A surgeon steers a robot-held microscope by a handle that hangs under a short arm behind the head. Please design the handle; one per machine, 50 machines a year.

Datum is the arm's flat underside, at the handle's axis. There is an M8 thread there, 14 mm deep. Behind the axis the flat ends at 15 mm, where the arm's end is rounded. Toward the head, centred 12 mm from the axis, an 11 mm well in the arm takes the leads. The head's back is 66 mm from the axis, and gloved fingers must fit between.

A sealed push button faces the head, under the index finger. Its body is 10 mm across and goes 6 mm in, with 4 mm more behind it for terminals. Its two leads, 1.2 mm each, must run hidden into the well. The hand pulls with up to 200 N in any direction, often with a wet glove, and the handle is disinfected daily.

A hand closes round a round bar, so the grip is turned, from 6061-T6, and powder coated against disinfectant. It is 90 mm long and 36 mm across at the top, which leaves 48 mm for fingers in front of it.

Below 22 mm it narrows to 32 mm, then flares to 35 mm at the heel. The flare stops a wet glove from sliding off when the surgeon pulls down.

One M8 screw holds it from below. Its head sits 48 mm under the arm in a 14 mm bore, so a 60 mm screw has 12 mm in the thread. Pulling 200 N sideways at mid-length gives 9 N·m, which the clamped face carries. It is 35.4 mm across inside its chamfer, and bears to 15 mm behind the axis.

Left open at the heel, the screw's bore would be a pocket 42 mm deep that no wipe reaches. A push-in silicone plug for a 14 mm hole closes it, flush with the heel.

The button's hole lies 14 mm down, 10 mm across and 10 mm deep, and stops 3.5 mm short of the screw's bore. A 3.5 mm hole from the top face meets it and leads the wires up into the well.

The grip must also close that well, which reaches 17.5 mm from the axis. With a 1 mm chamfer at the top the clamped face would end at 17 mm, and a gap 0.5 mm wide would let disinfectant in to the leads. So the chamfer is only 0.3 mm, and the face reaches 17.7 mm and covers the well by 0.2 mm. The screw has 0.5 mm of play all round in its 9 mm hole, which could open the gap again. So at assembly the grip is pushed toward the head while the screw is tightened, and a bead of silicone seals the joint all round.

CAD program (build123d, mm):

```python
"""Grip."""

from build123d import *

CLEAR = {3: 3.4, 4: 4.5, 5: 5.5, 6: 6.6, 8: 9, 10: 11}
TRIGGER_WAY_Y = 111
GRIP_Y = 121
GRIP_H = 90
TRIGGER_DROP = 14
BUTTON_D = 10
BUTTON_L = 6
GRIP_FLANK = [(18, -22), (16, -79), (17.5, -85)]  # the grip narrows, and flares to a heel
Y = Vector(0, 1, 0)


def frame(origin, z, x=None):
    """A place whose z points along z."""
    return Plane(origin, x_dir=x, z_dir=z).location


def outline(points, plane=Plane.XY, chamfers=False):
    """A polygon; a third number rounds that corner, or chamfers it."""
    with BuildSketch() as sketch:
        Polygon(*[p[:2] for p in points], align=None)
        for u, v, size in (p for p in points if len(p) > 2 and p[2]):
            corner = sketch.vertices().sort_by_distance((u, v, 0))[0]
            chamfer(corner, size) if chamfers else fillet(corner, size)
    face = sketch.sketch.face()
    return plane * (face if face.normal_at().Z > 0 else -face)


def half_section(points):
    """The (r, z) section of a turned piece; a third number chamfers that corner."""
    return outline(points, Plane.XZ, chamfers=True)


with BuildPart() as grip:
    # The top chamfer is small, so that the face covers the arm's well; a silicone plug closes the screw's bore at the heel.
    revolve(half_section([(CLEAR[8] / 2, 0), (GRIP_FLANK[0][0], 0, 0.3), *GRIP_FLANK, (GRIP_FLANK[-1][0], -GRIP_H, 2), (7, -GRIP_H), (7, -48), (CLEAR[8] / 2, -48)]), Axis.Z)
    with Locations(frame((0, -18, -TRIGGER_DROP), -Y)):
        Hole(BUTTON_D / 2, BUTTON_L + 4)  # the terminals and leads lie behind the button
    with Locations((0, TRIGGER_WAY_Y - GRIP_Y)):
        Hole(1.75, TRIGGER_DROP)

result = grip.part
```
